Two members cross the frame of a battery cart behind its battery bay, one after the other. They carry the deck, and charging gas must pass through both on its way to the cart's end.

From the cart's centre plane:
- the main beams' inner faces are at 640 each side;
- the deck, a plate 10 thick, is welded on top;
- bearers beside the battery meet one member at 432 each side, and the gas path lies between them;
- upright plates 10 thick, centred at 200 each side, join the two members.

Worst load: the cart's whole 5 t, 49 kN, spread over 300 x 300 in the middle of one member. The battery adds about 0.3 kN m.

Gas gathers directly under the deck. Each member must leave at least 114 cm² free, as high as possible. 120 pieces a year.

Bending comes first. Each half of the load acts 75 from the middle: 24.5 kN × 0.565 m + 0.3 kN m = 14.1 kN m. An S235 channel, 160 x 63 x 8, has flanges for the deck above and a flat back for the neighbours. It is sawn to 1,280 and welded between the beams.

For the gas I drill eleven holes of 40 through the back, which give 11 × 12.6 = 138 cm². Their centres lie 32 below the top, so each hole starts 4 mm under the flange, close to where the gas gathers.

The pitch is 80. The outermost edges then fall at 420, inside the bearers at 432. The upright plates at 200 land in the middle of the 40 mm of metal between two holes, so no vent is blocked.

Through a hole the section still has 6.9 million mm⁴. The stress is 14.1 kN m × 88 mm / 6.9 million = 180 MPa, without counting the deck's help. S235 yields at 235, a factor of only 1.3, so the deck has to help. With a strip of it 150 wide the section has 14.1 million mm⁴, and the stress at the bottom is 14.1 kN m × 114 mm / 14.1 million = 114 MPa, a factor of 2.

The model, in FreeCAD:

```python
"""Vented cross member. X runs across the cart from its centre plane, and +Y is up."""

import FreeCAD as App
import Part
from FreeCAD import Vector

VENT_D, VENT_PITCH, VENTS, VENT_DROP = 40, 80, 11, 32  # charging gas leaves close under the deck, through both cross members behind the battery
BEAM_IN = 640
CHANNEL_H, CHANNEL_W, CHANNEL_T = 160, 63, 8  # channel 160 with even flanges


def channel(width, height, wall, length):
    """A channel along X, its back on z = 0."""
    outer = Part.makeBox(length, width, height, Vector(-length / 2, -width / 2, 0))
    inner = Part.makeBox(length, width - 2 * wall, height, Vector(-length / 2, -width / 2 + wall, wall))
    return outer.cut(inner)


def make_cross_member():
    return channel(CHANNEL_H, CHANNEL_W, CHANNEL_T, 2 * BEAM_IN)


VENT_PLACES = [((k - (VENTS - 1) / 2) * VENT_PITCH, CHANNEL_H / 2 - VENT_DROP) for k in range(VENTS)]

member = make_cross_member()
vents = [Part.makeCylinder(VENT_D / 2, CHANNEL_T, Vector(x, y, 0)) for x, y in VENT_PLACES]
member = member.cut(vents)

result = member
Part.show(result)
```
